A 63 A latching relay needs a case, loaded from one side and closed by a lid. Datum: the rocker's pivot at mid-depth, x toward the supply, y toward the front, z toward the lid, in mm.

- Lid: meets the case at z = 6.5.
- Rocker: 1.8 pivot pin.
- Motor: two yokes, z = ±5, y = -14.3 to 0.8, inner faces at x = ±12.5; their poles turn inward at y = 0. Coil pins, 0.8 thick, leave through the floor at (±11.3, -9.7).
- Output bar: 2.28 thick, y = 6.5; 11.8 wide from x = -11 to -18.4, then 6.6 wide, flush on the lid side. Three contact leaves, 0.9 thick together and 11.8 wide, lie on its front from x = -18.1 and run on to x = 17.8.
- Contact bar: 2.28 x 11.8, y = 13.1, from x = 1.5 outward.
- Both bars are sealed in their slots with epoxy.
- Housing: seats at y = ±16, walls at x = -19.6 and z = -7.6. A stop at x = 20.1, y = 6.5 takes pulls on the supply wire.

Contacts arc inside. 200,000 a year.

Everything goes in from the lid side, so the case is a tray, 39 x 32 mm and 14 mm deep. Its slots are open at the rim: the bars drop in, and the mould needs no slides. Glass-filled PBT of flame-retardant grade suits the arcs and holds its shape beside warm bars. Walls are 0.9 mm and the floor 1 mm.

The rocker's stroke depends on where the poles stand relative to the pivot. Pads 1.5 mm high carry the yokes, and a post in the knee of each locates its pole. The pivot hole is 2.0 mm for the 1.8 mm pin.

In the end walls the slots are 2.4 to 2.5 mm high at their bottom and widen toward the rim with the draft. Small posts support the bars' inner ends. The output slot stops short of the floor, so the end wall catches the bar's shoulder when the load wire is pulled. The contact bar has no shoulder, so the epoxy in its slot must carry a pull on the supply wire into the case. On that end an outside pad, 0.5 mm proud, passes the pull to the housing's stop.

That bond is a weak spot. It covers 0.9 x (2 x 11.8 + 2.28) = 23 mm2, so 135 N, the test pull for a 25 mm2 wire, shears it at 5.8 MPa. Epoxy doesn't surely hold that on smooth PBT. Roughen the slot and pull-test the first mouldings; if the bar slips, notch its edge so that the end wall catches it.

The part in FreeCAD (millimetres):

```python
"""Relay case."""

import FreeCAD as App
import Part
from FreeCAD import Vector
from math import radians, tan

WALL = 1.5
DRAFT = 0.5
PLAY = 0.2
SLOPE = tan(radians(DRAFT))
RAIL_DEPTH = 5
FLOOR = RAIL_DEPTH + WALL
TERM_X = 11
BAR_T = 2.28
BAR_R = 1.2
TONGUE_W = 6.6
RELAY_X = 8.4
RELAY_L = 37
RELAY_W = 30
RELAY_H = 13
RELAY_WALL = 1
COIL_Y = -9.7
COIL_L = 20.2
CHEEK_T = 2.4
PIN_D = 0.8
YOKE_R = 1
YOKE_TAIL = 4.6
STEEL_W = 10
PIVOT_D = 2
BLADE_Z = 31
LEAF_T = 0.3
LEAF_ROOT = -11
CONTACT_H = 1.5
CONTACT_BAR_END = 1.5
STRAP_W = 2 * (TERM_X + TONGUE_W / 2 - RELAY_X)
PIVOT_Z, BOBBIN_HALF = FLOOR + RELAY_WALL + RELAY_W / 2, COIL_L / 2 + CHEEK_T
COIL_PINS = [(s * (BOBBIN_HALF - CHEEK_T / 2), COIL_Y) for s in (-1, 1)]
PACK_T, CONTACT_BAR_Z = 3 * LEAF_T, BLADE_Z + CONTACT_H + 2
BAR_TOP = BLADE_Z - PACK_T
BAR_Z = BAR_TOP - BAR_T
YOKE_PADS = [(s * (BOBBIN_HALF + 0.9), (COIL_Y - YOKE_TAIL) / 2) for s in (-1, 1)]
OUTPUT_LEVEL, CONTACT_LEVEL = BAR_Z + BAR_T / 2 - PIVOT_Z, CONTACT_BAR_Z + BAR_T / 2 - PIVOT_Z


def wedge(w, l, h, dx, dy):
    """Upright block on the origin, w x l at the foot, each side leaning in by dx or dy."""
    block = Part.makeWedge(-w / 2, 0, -l / 2, -l / 2 + dy, -w / 2 + dx,
                           w / 2, h, l / 2, l / 2 - dy, w / 2 - dx)
    block.rotate(Vector(0, 0, 0), Vector(1, 0, 0), 90)
    return block


def drafted(w, l, height, r=0):
    """Extrudes a rectangle up or down, narrowing by the mould's draft."""
    h = abs(height)
    inset = h * SLOPE
    if r:
        # Two crossed blocks, with a quarter cone in each corner
        parts = [wedge(w, l - 2 * r, h, inset, 0)]
        for i, (sx, sy) in enumerate([(1, 1), (-1, 1), (-1, -1), (1, -1)]):
            corner = Part.makeCone(r, r - inset, h, Vector(0, 0, 0), Vector(0, 0, 1), 90)
            corner.rotate(Vector(0, 0, 0), Vector(0, 0, 1), 90 * i)
            corner.translate(Vector(sx * (w / 2 - r), sy * (l / 2 - r), 0))
            parts.append(corner)
        solid = wedge(w - 2 * r, l, h, 0, inset).fuse(parts).removeSplitter().Solids[0]
    else:
        solid = wedge(w, l, h, inset, inset)
    if height < 0:
        solid.rotate(Vector(0, 0, 0), Vector(1, 0, 0), 180)
    return solid


def rib(places, w, l, start, end, r=0):
    """Moulded blocks or pockets, w x l at z = start, drafted toward z = end."""
    block = drafted(w, l, end - start, r)
    return [block.translated(Vector(x, y, start)) for x, y in places]


def relay_shell():
    return rib([(0, 0)], RELAY_L + 2 * RELAY_WALL, RELAY_W + 2 * RELAY_WALL, RELAY_H / 2, -RELAY_H / 2 - RELAY_WALL, 1)[0]


rim, floor, slot = RELAY_H / 2, -RELAY_H / 2, BAR_T + PLAY / 2 + 2 * RELAY_H * SLOPE
case = relay_shell()
case = case.fuse(rib([(RELAY_L / 2 + RELAY_WALL, BLADE_Z - PIVOT_Z - 2)], 1, 4, rim, 0, 0.4)).removeSplitter()  # this pad passes a pull on the input wire to the base
case = case.cut(rib([(0, 0)], RELAY_L + PLAY, RELAY_W + PLAY, rim, floor, 0.3))

# Pads under the yokes, posts inside their knees
case = case.fuse(rib(YOKE_PADS, 1.4, 14, floor, -STEEL_W / 2)).removeSplitter()
case = case.fuse(rib([(s * (BOBBIN_HALF - 1.1), -2.6) for s in (-1, 1)], 2.2, 3.6, floor, 0, YOKE_R)).removeSplitter()
post_tops = [e for e in case.Edges
             if abs(e.CenterOfMass.z) < 0.01 and abs(e.CenterOfMass.x) < BOBBIN_HALF + 0.1]
case = case.makeChamfer(0.4, post_tops)

# Seats and slots of the output bar and the contact bar
for seat in (
    rib([(LEAF_ROOT - 0.7, 12)], 1.4, 7, floor, 2),
    rib([(LEAF_ROOT - 0.7, 4.4)], 1.4, 2, floor, 2),
    rib([(LEAF_ROOT + 0.3, 5.6)], 1.6, 2.6, floor, 2),
    rib([(CONTACT_BAR_END + 0.1, 13.2)], 2.6, 4.6, floor, 2),
):
    case = case.fuse(seat).removeSplitter()
for pocket in (
    rib([(LEAF_ROOT - 2, OUTPUT_LEVEL + PACK_T / 2)], 4.4, slot + PACK_T, rim, -STRAP_W / 2),
    rib([(-RELAY_L / 2, OUTPUT_LEVEL)], 4, slot, rim, STRAP_W / 2 - TONGUE_W - BAR_R),
    rib([(CONTACT_BAR_END + 10, CONTACT_LEVEL)], 20.4, slot, rim, -STRAP_W / 2),
):
    case = case.cut(pocket)
case = case.cut(Part.makeCylinder(PIVOT_D / 2, 2 * RELAY_H, Vector(0, 0, -RELAY_H)))
for x, y in COIL_PINS:
    case = case.cut(Part.makeCylinder(PIN_D / 2 + PLAY, 2 * RELAY_H, Vector(x, y, -RELAY_H)))

result = case.removeSplitter()
Part.show(result)
```
